Each dry electronics housing in the AUV is held at both ends by a frame between the hull's side rails. Two housings make four frames, 48 a year, and I want one design for all.

From the hull axis: the housing's centre is 40 mm below. Its end cap has a locating ring of 169.6 mm diameter, standing 6 mm proud, and takes M5 screws on radius 95 at 45°, 135° and so on. Between those, four heads of 8.5 mm stand proud on the same radius. The rails' inner faces are at ±134, their height is ±35, their inner edges have 3 mm chamfers, and M5 screws come through them at ±9. The skin's inside radius is 156. A deck rests at 118 above, screwed at ±55. Sonar arrays bolt on at (±118.2, −80.9) and (±100.2, −102.3), with a lead between each pair. A flooded housing at 2 g puts 200 N on a frame, in sea water.

Everything that this frame meets lies in one plane or on its edges, so it is a flat plate: 10 mm 6061, laser cut, then drilled and tapped in a jig and anodised. Ten millimetres is there for the M5 threads in the edge; 200 N hardly loads it.

The outline is a disc of radius 155.5 with a flat top at 118 for the deck. Below the rails' top edge it is cut back to ±134, so it can drop in between the rails from above while they are still loose. It has no play there: the M5 screws draw the rails against its edges.

A 170 mm hole takes the cap's ring with 0.2 mm all round, so the ring locates the housing and the four screws only clamp. Four 9.5 mm holes clear the proud heads. Each sonar lead lies in a 10 mm slot open to the rim, so it drops in with its plug on. A further slot, 160 × 32 mm, lies above the housing. Deck threads and sonar holes are in all four frames, used or not, which keeps it to one part.

CAD program (OpenSCAD, mm):

```openscad
// Housing frame

$fn = 96;
RIM_FN = 360;  // facets of the large circles
eps = 0.01;

SIDES = [1, -1];
HULL_R = 162;
WALL = 6;
INNER_R = HULL_R - WALL;
FRAME_R = INNER_R - 0.5;
RAIL_Y = 134;
RAIL_H = 70;
FRAME_T = 10;
FRAME_SCREW_Z = 9;
DECK_Z = 118;
DECK_SCREW_Y = 55;
HOUSING_Z = -40;
TUBE_SCREW_R = 95;
CAP_PILOT_R = 85;
ARRAY_ANGLE = -40;
ARRAY_R = [132, 153];
ARRAY_MID = (ARRAY_R[0] + ARRAY_R[1]) / 2;
ARRAY_SCREW = 14;
M5_PITCH = 0.8;
M5_CLEARANCE = 5.5;
HEAD_ROOM = 9.5;

// Children repeated evenly on a circle
module around(r, count, start = 0) {
    for (k = [0 : count - 1])
        rotate(start + 360 * k / count) translate([r, 0]) children();
}

// A threaded hole down from the origin, with its drill tip, from 1 mm above the face
module tapped(m, depth, pitch) {
    d = m - pitch;
    drill = depth + 3 * pitch;
    rotate_extrude()
        polygon([
            [0, 1], [m / 2, 1], [m / 2, -depth], [d / 2, -depth],
            [d / 2, -drill], [0, -drill - 0.3 * d]
        ]);
}

module slot(length, width) {
    hull()
        for (s = SIDES)
            translate([s * (length - width) / 2, 0]) circle(d = width);
}

module rounded(x, y, r) {
    translate([x[0], y[0]])
        offset(r = r) offset(delta = -r)
            square([x[1] - x[0], y[1] - y[0]]);
}

// A disc with a flat top, notched right down to drop in between the rails
module frame_blank(top) {
    difference() {
        circle(FRAME_R, $fn = RIM_FN);
        translate([-HULL_R, top]) square([2 * HULL_R, HULL_R]);
        for (s = SIDES)
            scale([s, 1])
                rounded([RAIL_Y, HULL_R + 10], [-HULL_R, RAIL_H / 2 + 0.15], 3);
    }
}

module frame_profile() {
    difference() {
        frame_blank(DECK_Z);
        translate([0, HOUSING_Z]) {
            circle(CAP_PILOT_R, $fn = RIM_FN);
            around(TUBE_SCREW_R, 4, 45) circle(d = M5_CLEARANCE);
            around(TUBE_SCREW_R, 4) circle(d = HEAD_ROOM);
        }
        translate([0, 80]) slot(160, 32);
        for (side = SIDES)
            scale([side, 1]) rotate(ARRAY_ANGLE) {
                // a sonar's lead drops in from the rim
                translate([FRAME_R, 0])
                    slot(2 * (FRAME_R - ARRAY_MID) + FRAME_T, FRAME_T);
                for (s = SIDES)
                    translate([ARRAY_MID, s * ARRAY_SCREW]) circle(d = M5_CLEARANCE);
            }
    }
}

difference() {
    rotate([90, 0, 90]) linear_extrude(FRAME_T) frame_profile();

    // frame threads, in from the rails
    for (a = SIDES, b = SIDES)
        translate([FRAME_T / 2, a * RAIL_Y, b * FRAME_SCREW_Z])
            rotate([-90 * a, 0, 0]) tapped(5, 16, M5_PITCH);

    // deck threads, down from the flat top
    for (s = SIDES)
        translate([FRAME_T / 2, s * DECK_SCREW_Y, DECK_Z])
            tapped(5, 12, M5_PITCH);
}
```
